This plate carries the intermediate shaft between two belts in a robot arm. Sliding it tensions the second belt and must leave the first as it is. Datum: the shaft's axis; forward is toward the driven pulley.

- Frame bosses: M4 at 31.7 behind and 26.3 ahead, 32 to each side. Travel 2.5 mm each way.
- Arm walls: 40 to each side. From 34.2 behind rearward, 48 above the plate, pads on the walls narrow this to 38.3 to each side; the plate is lowered between them.
- Bearing holder on top: four M3 on Ø45, in line with and square to the arm. The lower bearing, Ø32 outside, rests on the plate with its outer ring, whose land begins at Ø27; its inner ring, Ø18.4, turns.
- First belt's motor: 40 square, axis 54.4 behind, standing through the plate. Its own plate is screwed from below with M4, 7 ahead and behind the motor's axis and 26 to each side, and moves 2.5 mm each way.
- A frame ledge ends 34.8 ahead, 54 above the plate, from 27 outward on each side. Another motor's plate is later screwed on top of the ledges, 64 above this plate, and reaches 5 mm behind their ends.
- Second belt's pull: 255 N.
- 600 a year.

To leave the first belt alone, the plate carries that belt's motor as well as the shaft, so both move together. It is laser-cut from 5 mm S235, tapped in a jig and zinc plated. The 5 mm gives the M4 threads more than one diameter of length.

- **Outline:** 103.5 × 75, which leaves 2.5 mm to each wall, and 0.8 mm to each pad on the way in.
- **Fork:** 41 wide, open to the rear. The 40 mm motor stands in it, and its end leaves 0.7 mm when the motor is fully forward.
- **Bearing hole:** Ø27. It clears the turning inner ring and supports the outer ring on its whole land.
- **Slots:** 4.5 wide with 5 mm of travel. Four M4 at about 3 kN hold 4 × 3,000 × 0.15 = 1.8 kN by friction, against 255 N.
- **Lever holes:** two Ø6, 31 to each side. A rod stood in one and leaned on the ledge's end draws the belt taut. It leans about 20° and bears some 255 N × 54 mm = 13.8 N m. A plain rod that passes the hole at that lean is under 4 mm thick and would bend, so the rod is Ø8, of cold-drawn C45, with its end turned down to Ø3.5 for 5 mm. Once the other motor's plate is on the ledges, the rod leans on that plate's edge instead, and that plate's screws must be tight. The rod then bears 255 N × 64 mm = 16.3 N m, which is 325 MPa in Ø8; cold-drawn C45 yields above 500 MPa.

The model, in CadQuery:

```python
"""Countershaft plate. Carries the countershaft and, in its fork, the first belt's motor (J4); a rod stood in a lever hole and leaned on the frame ledge's end draws the second, long belt taut.
The origin lies on the arm's joint axis, 118.2 behind the countershaft's, at the plate's underside; +X points forward, +Z up."""

import math
import cadquery as cq

LINK_2 = 245
CLEAR = {3: 3.4, 4: 4.5, 5: 5.5, 6: 6.6, 8: 9}
CARRIER_T = 5
HTD3 = dict(name="HTD 3M", pitch=3, back=0.8, land=0.38, tooth=[(0.35, 1.15), (0.65, 0.94), (0.88, 0.55), (1.1, 0)], depth=1.28, root=0.9, tip=0.3, grams=0.0066)
GT3 = dict(name="3GT", pitch=3, back=0.89, land=0.38, tooth=[(0.33, 1.07), (0.62, 0.87), (0.85, 0.5), (1.1, 0)], depth=1.2, root=0.88, tip=0.25, grams=0.0075)
SHORT_BELT = dict(form=HTD3, n1=24, n2=68, teeth=85, w=9)  # 64 N of 81; set to 35 N a span, it loads the motor's shaft with 65 N, 9.4 from the flange
LONG_BELT = dict(form=GT3, n1=17, n2=74, teeth=132, w=15)  # 255 N of 299
BALL = dict(bore=12, od=32, b=10, inner=18.4, outer=27)  # 6201; 18 apart, the upper one bears 535 N and lasts 24000 h at full speed
CARTRIDGE_PCD = 45
BOSS_Y = 32
PLATE_HALF = 37.5
PLATE_CORNER = 3
SLOT_TRAVEL = 5
J4_PLATE = dict(length=40, half=31, corner=9, screw_x=7, screw_y=26)  # hangs under the countershaft plate's fork
CARRIER_X, CARRIER_SCREWS_X, CARRIER_FORK, LEVER_D, LEVER_X = (49, 152.5), (86.5, 144.5), (87, 41), 6, 130  # the fork's end and width


def pitch_r(form, teeth):
    return teeth * form["pitch"] / (2 * math.pi)


def centres(belt):
    """Distance of the axes at which the belt is taut."""
    r1, r2, c = pitch_r(belt["form"], belt["n1"]), pitch_r(belt["form"], belt["n2"]), 100
    for _ in range(30):
        a = math.asin((r2 - r1) / c)
        c = (belt["teeth"] * belt["form"]["pitch"] - r1 * (math.pi - 2 * a) - r2 * (math.pi + 2 * a)) / (2 * math.cos(a))
    return round(c, 2)


COUNTER_X = LINK_2 - centres(LONG_BELT)
J4_X = COUNTER_X - centres(SHORT_BELT)
J4_HOLES = [(J4_X + x, y) for x in (-J4_PLATE["screw_x"], J4_PLATE["screw_x"]) for y in (-J4_PLATE["screw_y"], J4_PLATE["screw_y"])]


def ring(pcd, count, start=0, at=(0, 0)):
    """Places on a bolt circle."""
    return [(at[0] + pcd / 2 * math.cos(a), at[1] + pcd / 2 * math.sin(a)) for a in (math.radians(start + 360 * k / count) for k in range(count))]


CARTRIDGE_HOLES = ring(CARTRIDGE_PCD, 4)


def slotted_plate(x0, x1, screws_x, half=PLATE_HALF, screws_y=BOSS_Y):
    """Slides along its four screws to tension a belt."""
    return (
        cq.Workplane("XY")
        .moveTo((x0 + x1) / 2, 0)
        .rect(x1 - x0, 2 * half)
        .extrude(CARRIER_T)
        .edges("|Z")
        .fillet(PLATE_CORNER)
        .pushPoints([(x, y) for x in screws_x for y in (-screws_y, screws_y)])
        .slot2D(SLOT_TRAVEL + CLEAR[4], CLEAR[4])
        .cutBlind(CARRIER_T)
    )


CARRIER_THREADS = [(3, [(COUNTER_X + x, y) for x, y in CARTRIDGE_HOLES]), (4, J4_HOLES)]

end, width = CARRIER_FORK
fork = cq.Workplane("XY").rect(2 * end, width).extrude(CARRIER_T).edges("|Z").fillet(PLATE_CORNER)
plate = slotted_plate(*CARRIER_X, CARRIER_SCREWS_X).cut(fork)
for d, places in ((BALL["outer"], [(COUNTER_X, 0)]), (LEVER_D, [(LEVER_X, side * (BOSS_Y - 1)) for side in (-1, 1)]), *CARRIER_THREADS):
    plate = plate.pushPoints(places).circle(d / 2).cutBlind(CARRIER_T)

result = plate
```
